A 14 mm polished shaft slides 179 mm in and out of a vacuum valve through two O-rings of 2.5 mm cord, and something must keep these rings apart and the shaft wet with grease for 20,000 cycles. The rings lie in an 18.3 mm bore, in a space 11.8 mm long between its inner shoulder and the nose of a bush, and each wants 3.4 mm of that length so that it can spread when squeezed. The spacer carries only the rings' friction and must never touch the shaft's sealing surface, at temperatures up to 120 °C.

The two rings take 6.8 mm of the 11.8 mm space, so the spacer is 5 mm long. It is turned from 6061-T6 bar. The load is slight, and aluminium stands the heat and the grease.

The outside is 18.2 mm, a sliding fit in the 18.3 mm bore with 0.05 mm all round. The inside is 14.3 mm. That leaves 0.15 mm round the shaft, more than the outer play, so the bore locates the spacer before it can rub the polish. The gap is still too small for the rings to creep into.

A groove 2 mm wide and 16 mm across runs round the inside at half length. It holds about 0.09 ml of vacuum grease against the shaft, between the rings, where each stroke draws a film under both. The wall behind the groove is 1.1 mm thick.

The model, in OpenSCAD:

```openscad
// Seal spacer. Its groove is packed with vacuum grease, which wets the shaft between the two seals.

$fn = 96;

SPACER_D = 18.2;
SPACER_BORE = 14.3;
SPACER_L = 5;
GREASE_D = 16;
GREASE_W = 2;

eps = 0.01;

module ring(outside, bore, length) {
    difference() {
        cylinder(d = outside, h = length);
        translate([0, 0, -eps])
            cylinder(d = bore, h = length + 2 * eps);
    }
}

difference() {
    ring(SPACER_D, SPACER_BORE, SPACER_L);
    translate([0, 0, SPACER_L / 2])
        cylinder(d = GREASE_D, h = GREASE_W, center = true);
}
```
